- Rear half of a small robot's upper arm, which houses two servos.
- Datum: shoulder axis on the seam; x toward the elbow, z along the axis, this half below z 0, mm.
- Servos: axes at x 0 and 102, far ends facing each other. Each reaches 10.2 behind its axis and 35 ahead, is 24.7 wide and 35 thick, and has a 20 mm horn up to z ±20.5. Steps at z ±14.5 have M2 threads 31.5 ahead, ±8.2 aside, each in a conical socket 4.8 wide and 1.5 deep, flanks 10°.
- Each servo reacts with 2.2 N m; the front half shares this.
- Front half: tapped 5 mm bosses at x 45 and 57, ending at z +9.
- A ribbon lead, 1 x 5, leaves the shoulder end on the seam and must be gripped.
- Room: z −20.2; radius 27 round the shoulder axis, 18 round the elbow axis.
- 4,000 a year, for both arms.

The servos set the size: 17.5 mm of half thickness, 0.1 of play and a 2 mm wall give a depth of 19.6. The ends are round about the axes, R 19.5 and R 17, so the arm turns inside its neighbours. Between them it narrows to 34.

PC-ABS is tough enough for knocks, and a half shell with all ribs and posts along z leaves the mould in a straight pull.

Torque should not depend on screw friction. A cone on each post enters the servo's socket. Two cones 16.4 apart, in both halves, take 67 N each at 2.2 N m, or about 11 MPa. Ribs 0.12 clear of the servo's flanks steady it.

All screws enter from this side, so the front stays free of heads. Two tubes run past the seam to z 10.2 and fit 1.2 over the front's bosses, which locates the halves. A slit 0.8 wide in the shoulder's end wall squeezes the 1 mm ribbon by a fifth.

The model, in CadQuery:

```python
"""Upper arm back."""

import math
import cadquery as cq

WALL = 2
DRAFT = 1
RIB_DRAFT = 0.6
RIB = 1.2
BOSS_D, TUBE_D, SINK_D, SOCKET = 5, 7.4, 4.8, 1.2  # a tapped boss enters the foot of the tube that takes the screw's head
TAP_CLEAR = 2.5  # for tapping screws 2.2
LINK_JOINT = 9
SERVO_W = 24.7
SERVO_T = 35
LAND_Z = 14.5
LAND_HOLES = [(31.5, -8.2), (31.5, 8.2)]
SPIGOT_D, SPIGOT_H, SPIGOT_FLANK = 4.8, 1.3, 10  # the housing's tapered spigots stand in a socket round each hole: 11 MPa at the peak torque
HORN_D = 20
HOUSING = 19.6  # half thickness of a link that holds servos
UPPER_ARM = 102
FLEX_W = 5
CLAMP_SLIT = 0.8  # a slit this wide squeezes the 1 mm lead by a fifth, here in the end wall
UPPER_ARM_BELT = [(0, 0, 19.5), (36, -117, -100), (UPPER_ARM, 0, 17), (36, 117, -100)]
UPPER_ARM_EDGE = 3.5
UPPER_ARM_SCREWS = [(45, 0), (57, 0)]


def lean(height, draft):
    return abs(height) * math.tan(math.radians(draft))


def belt(circles, inset=0):
    """The outline of a belt that runs anticlockwise round circles, moved in by inset; a negative radius is a hollow."""
    ways = [
        math.atan2(b[1] - a[1], b[0] - a[0]) - math.asin((b[2] - a[2]) / math.dist(a[:2], b[:2]))
        for a, b in zip(circles, circles[1:] + circles[:1])
    ]
    wire = cq.Workplane("XY")
    for k, (x, y, r) in enumerate(circles):
        turn = math.copysign(math.copysign(1, r) * (ways[k] - ways[k - 1]) % math.tau, r)
        start, middle, end = [
            (x + (r - inset) * math.sin(way), y - (r - inset) * math.cos(way))
            for way in (ways[k - 1], ways[k - 1] + turn / 2, ways[k - 1] + turn)
        ]
        wire = wire.lineTo(*start) if k else wire.moveTo(*start)
        wire = wire.threePointArc(middle, end)
    return wire.close()


def posts(points, d, tip, root, draft=RIB_DRAFT):
    """Bosses or core pins, d across at their tips and thicker toward their roots."""
    cone = cq.Solid.makeCone(
        d / 2, d / 2 + lean(root - tip, draft), abs(root - tip), cq.Vector(0, 0, tip), cq.Vector(0, 0, root - tip)
    )
    return cq.Workplane("XY").pushPoints(points).eachpoint(lambda loc: cone.moved(loc))


def rods(points, d, z0, z1):
    return cq.Workplane("XY", origin=(0, 0, min(z0, z1))).pushPoints(points).circle(d / 2).extrude(abs(z1 - z0))


def upper_arm_body(inset=0):
    """The body of the half shell below its rim; with an inset, the room in it, which reaches past the rim."""
    past = 1 if inset else 0
    return (
        belt(UPPER_ARM_BELT, inset)
        .extrude(HOUSING - inset + past, taper=DRAFT)
        .faces(">Z")
        .edges()
        .fillet(UPPER_ARM_EDGE - inset)
        .translate((0, 0, -past))
        .mirror("XY")
    )


def upper_arm_notch():
    """Half of the slit that grips the shoulder's lead; it flares outward."""
    wall, grow = -UPPER_ARM_BELT[0][2], 0.04
    half = CLAMP_SLIT / 2 + grow
    flare = math.atan2(1.4, 1.9)
    bend = wall + 0.9 + grow * math.tan(flare / 2)
    run = (1 - grow) * math.tan(flare / 2)  # from the bend to the ends of its rounding
    x0, x1 = bend + run, bend - run * math.cos(flare)
    y1 = half + run * math.sin(flare)
    mouth = CLAMP_SLIT / 2 + 1.4 + grow / math.cos(flare)
    return (
        cq.Workplane("XY")
        .moveTo(wall + 3, half)
        .lineTo(x0, half)
        .tangentArcPoint((x1, y1), relative=False)
        .lineTo(wall - 1, mouth)
        .lineTo(wall - 1, -mouth)
        .lineTo(x1, -y1)
        .tangentArcPoint((x0, -half), relative=False)
        .lineTo(wall + 3, -half)
        .close()
        .extrude(1 + FLEX_W / 2 + 0.2, taper=DRAFT)
        .translate((0, 0, -1))
        .mirror("XY")
    )


floor = 1 - HOUSING  # the roots of ribs and posts, halfway into the floor
outside = -HOUSING - 1
lands = LAND_HOLES + [(UPPER_ARM - x, y) for x, y in LAND_HOLES]

half = upper_arm_body().cut(upper_arm_body(WALL)).cut(upper_arm_notch())

# Where the servos lie flat in the housing: ribs at their sides, and posts with spigots on their lands, which take their screws
flank = SERVO_W / 2 + 0.12
rib_height = floor + 11
grow = 2 * lean(rib_height, RIB_DRAFT)
ribs = (
    cq.Workplane("XY", origin=(0, 0, floor))
    .pushPoints([(x, s * (flank + 3.2)) for x in (-1.3, 20, UPPER_ARM - 20, UPPER_ARM + 1.3) for s in (-1, 1)])
    .rect(RIB + grow, 6.4 + grow)
    .extrude(abs(rib_height), taper=RIB_DRAFT)
    .intersect(upper_arm_body(WALL / 2))
)
half = (
    half.union(ribs)
    .union(posts(lands, 7, -LAND_Z, floor))
    .union(posts(lands, SPIGOT_D - 2 * lean(SPIGOT_H, SPIGOT_FLANK), SPIGOT_H - LAND_Z, -LAND_Z - 0.2, SPIGOT_FLANK))
    .cut(rods(lands, 2.3, 0, -SERVO_T / 2))
    .cut(posts(lands, 4.5, -LAND_Z - WALL, outside))
    .cut(rods([(0, 0), (UPPER_ARM, 0)], HORN_D + 1.4, -10, outside))
)

# Tubes from the shell's floor to the joint, sunk from outside for the heads of tapping screws
half = (
    half.union(posts(UPPER_ARM_SCREWS, TUBE_D, LINK_JOINT + SOCKET, floor))
    .cut(posts(UPPER_ARM_SCREWS, SINK_D, LINK_JOINT - WALL, outside))
    .cut(posts(UPPER_ARM_SCREWS, BOSS_D + 0.2, LINK_JOINT, LINK_JOINT + SOCKET + 1))
    .cut(rods(UPPER_ARM_SCREWS, TAP_CLEAR, LINK_JOINT + 1, LINK_JOINT - 3))
)

result = half
```
